Please design the top member of a guard rail round the lamps of a hospital robot. Staff will also use it to push the robot when its power is gone.

Six upright posts, 10 mm stainless rod, stand on a lid of 340 × 398 mm. Their flat tops are 297 mm above it. Measured from the lid's centre, they stand at (±150.5, ±183.5) and (0, ±187) mm. Your part joins all six tops and must stay within the lid's outline. The lamps inside reach 105 mm from the centre.

The worst push is 75 N by hand, level, anywhere along it. Bare hands hold it, so no sharp ends or corners. It is in UV-C light and gets wiped with chlorine disinfectant. We build ten robots a year with one each.

One closed loop of rod gives hands a smooth grip with no free ends. I bend it from 8 mm stainless 304 rod, which welds to the posts and has no coating for UV-C to attack.

The longest free span is across the robot, 367 mm between two corner posts. Counted as simply supported, a 75 N push in its middle gives 75 × 367 / 4 = 6,880 N·mm. On a section modulus of 50 mm³ that is 137 MPa, below the yield of 304.

The centre line is a rectangle of 308 × 374 mm with 12 mm corners, so each corner post meets the middle of a bend. Outside it measures 316 × 382 mm, within the lid. Four bends close the loop. The ends meet with a 1 mm gap over a middle post, so one weld joins both ends and the post.

The part in FreeCAD (millimetres):

```python
"""Rail hoop. The origin is over the lid's centre, at the height of the rod's centre line: 4 above the posts' tops, 301 above the lid."""

import FreeCAD as App
import Part
from FreeCAD import Vector

RAIL_X = 154
RAIL_Y = 187
RAIL_D = 8
RAIL_R = 12
RAIL_GAP = 1
RAIL_PATH = [(RAIL_GAP / 2, RAIL_Y, 0), (RAIL_X, RAIL_Y, 0), (RAIL_X, -RAIL_Y, 0), (-RAIL_X, -RAIL_Y, 0), (-RAIL_X, RAIL_Y, 0), (-RAIL_GAP / 2, RAIL_Y, 0)]
d = RAIL_D
points = [Vector(*p) for p in RAIL_PATH]
r = RAIL_R

edges = []
start = points[0]
for before, corner, after in zip(points, points[1:], points[2:]):
    u = (before - corner).normalize()
    v = (after - corner).normalize()
    arc_start = corner + u * r
    arc_end = corner + v * r
    arc_mid = corner + (u + v) * r - (u + v).normalize() * r
    edges.append(Part.LineSegment(start, arc_start).toShape())
    edges.append(Part.Arc(arc_start, arc_mid, arc_end).toShape())
    start = arc_end
edges.append(Part.LineSegment(start, points[-1]).toShape())
path = Part.Wire(edges)

profile = Part.Wire([Part.Circle(points[0], points[1] - points[0], d / 2).toShape()])
rod = path.makePipeShell([profile], True, False)

result = rod
Part.show(result)
```
